First reduction in the travel drive of a small robot vacuum. Datum: the motor's front face, distances along its shaft, mm.

- Motor shaft: Ø2, knurled, 9 long; the bearing boss round it is 1.6 high. 10,000 rpm, 3.7 mN m at stall.
- Wheel to be driven: acetal, 30 straight teeth of module 0.5, pressure angle 20°, face 3 wide. Its axis crosses at 9.8 from the motor's face and 10.1 from the shaft's axis.
- One turn of the wheel for 30 turns of the motor.
- The wheel pushes back along the shaft with up to 6 N.
- The bearings have play, so the centre distance can close up by 0.1.
- The gearbox wall stands 19.3 from the motor's face.
- Greased once, for life.
- 200,000 a year, fitted by a straight push.

A ratio of 30 with 30 teeth means a single-start thread, with a lead of π x 0.5 = 1.57 mm. The wheel's pitch radius is 7.5 mm. Taking that and 0.1 mm of play from the 10.1 mm centres leaves a pitch diameter of 5 mm. The thread is right-handed; the motor's polarity sets the direction.

Its lead angle is 5.7 degrees but the wheel's teeth are straight, so I thin the thread by 0.1 mm to let them pass. Four turns, centred on the wheel's axis, cover the mesh.

The pitch line slides at about 2.6 m/s. PA6 gives the acetal wheel a different plastic to run on. Injection moulding makes thread and bore together, parted along the axis with a core pin.

The bore is 1.96 mm, a tight press on the knurled shaft, and blind. The shaft's end stops the worm 2.4 mm from the motor's face, clear of the boss, and takes the thrust in that direction. The root diameter of 3.75 mm leaves a 0.9 mm wall.

The part in build123d (millimetres):

```python
"""Worm. Single start, right hand. A gap of its thread faces the worm wheel's tooth.

z = 0 is the worm's end at the motor, 2.4 from the motor's face, and z runs away from the motor.
WORM_X and MOTOR_X count from the wheel's axis.
"""

import math
from build123d import *

DRAFT = 1
PRESS_D = 1.96
MODULE = 0.5
PRESSURE = 20
WORM_D, WORM_L, WORM_TURNS, WORM_X = 5, 11.4, 4, -7.4
WORM_THINNING = 0.1
MOTOR_130_SHAFT = 9
MOTOR_X = -9.8


def lean(height, angle=DRAFT):
    return abs(height) * math.tan(math.radians(angle))


CUT = Mode.SUBTRACT


def turned(*profile, mode=Mode.ADD):
    """A profile of (radius, height) corners, revolved about z."""
    with BuildPart() as body:
        with BuildSketch(Plane.XZ):
            Polygon(*profile, align=None)
        revolve(axis=Axis.Z)
    add(body.part, mode=mode)


def bore(d, mouth, end, chamfer_size=0.3, angle=0):
    """A hole with a lead-in at its mouth, which narrows by the draft angle."""
    step = math.copysign(chamfer_size, end - mouth)
    turned((0, mouth), (d / 2 + chamfer_size, mouth), (d / 2, mouth + step), (d / 2 - lean(end - mouth, angle), end), (0, end), mode=CUT)


lead, root, tip = math.pi * MODULE, WORM_D / 2 - 1.25 * MODULE, WORM_D / 2 + MODULE
half = lambda r: (lead / 2 - WORM_THINNING) / 2 - (r - WORM_D / 2) * math.tan(math.radians(PRESSURE))
start = -WORM_X - WORM_TURNS / 2 * lead
with BuildPart() as worm:
    with BuildSketch(Plane.XZ):
        Polygon(*[(r, start + s * half(r)) for r, s in ((root - 0.2, -1), (tip, -1), (tip, 1), (root - 0.2, 1))], align=None)
    sweep(path=Edge.make_helix(lead, WORM_TURNS * lead, WORM_D / 2, center=(0, 0, start)), is_frenet=True)
    turned((0, 0), (tip, 0), (tip, 2.2), (root, 3), (root, WORM_L), (0, WORM_L))
    bore(PRESS_D, 0, MOTOR_X + MOTOR_130_SHAFT - WORM_X)

result = worm.part
```
